A floating brake caliper needs a bracket on the post of a lifting arm. The post is a 159 mm steel tube, and distances are from its axis.

The caliper slides up and down on two sleeves in wrapped bushes, 23 mm outside, 20 bore and 20 long. They stand at 180 mm, 31 to each side of the centre line. A 25 mm plunger passes between them at 148 mm. The caliper's upper half, plunger included, must come in and go out radially, past the rim of the disc.

That half, 90 wide and reaching from 108 to 198 mm, rests on the bracket when the brake is off. The lower half's top is 25 mm beneath it, and the caliper floats 1.5 mm. Braking drags the caliper sideways with 2,240 N at 148 mm, at the disc, whose middle is 30 mm beneath the bracket's underside. 120 a year, indoors.

The bracket is a flat fork, laser-cut from 20 mm S235 and welded edge-on to the tube, which its root follows at 159 mm diameter. Twenty millimetres gives the bushes their full length and leaves 5 mm between the caliper halves for 1.5 mm of float.

A slot 27 mm wide, open outward, lets the plunger slide in from outside. The fork's head is 100 mm wide, which leaves 7.5 mm of steel outside each bush and 6 mm between bush and slot.

Toward the post it narrows to a 32 mm neck. The drag acts about 70 mm from the neck's root: 2,240 × 70 = 157 N·m, over 20 × 32² / 6 = 3,413 mm³, is 46 MPa in bending. The drag also acts 40 mm beneath the plate's middle and twists the neck: 2,240 × 40 = 90 N·m, over 0.234 × 32 × 20² = 2,995 mm³, is 30 MPa in shear. Together they make √(46² + 3 × 30²) = 69 MPa, under a third of the 225 MPa at which S235 of this thickness yields. The bush seats are reamed in a jig, because both sleeves must slide without binding.

The model, in OpenSCAD:

```openscad
// Slew carrier. The origin lies on the plunger's axis, 148 from the post's, in the underside; x runs outward.

$fn = 96;

PIPE_D = 159;
HEAD_CORNER = 6;
SLEW_PAD_R = 148;
CARRIER_T = 20;
CARRIER_W = 100;
CARRIER_START = -26;
CARRIER_SLOT = 27;
CALIPER_END = 50;
// from the post's axis to where the neck's outline starts, inside the tube that trims it, and the neck's width
CARRIER_ROOT = 32;
SLEW_NECK_W = 32;
BUSH_D = 23;
ANVIL_SCREW = [32, 31];
SIDES = [-1, 1];
ANVIL_HOLES = [for (s = SIDES) [ANVIL_SCREW[0], s * ANVIL_SCREW[1]]];
pad_radius = SLEW_PAD_R;
seat_d = PIPE_D;

eps = 0.01;

module head() {
    translate([CARRIER_START, -CARRIER_W / 2])
        offset(r = HEAD_CORNER)
            offset(delta = -HEAD_CORNER)
                square([CALIPER_END - CARRIER_START, CARRIER_W]);
}

module neck() {
    translate([CARRIER_ROOT - pad_radius, -SLEW_NECK_W / 2])
        square([SLEW_PAD_R - CARRIER_ROOT, SLEW_NECK_W]);
}

module slot() {
    hull()
        for (x = [0, 2 * CALIPER_END])
            translate([x, 0])
                circle(d = CARRIER_SLOT);
}

difference() {
    linear_extrude(CARRIER_T)
        difference() {
            union() {
                head();
                neck();
            }
            translate([-pad_radius, 0])
                circle(d = seat_d, $fn = 360);
            slot();
        }
    for (p = ANVIL_HOLES)
        translate([p[0], p[1], -eps])
            cylinder(d = BUSH_D, h = CARRIER_T + 2 * eps);
}
```
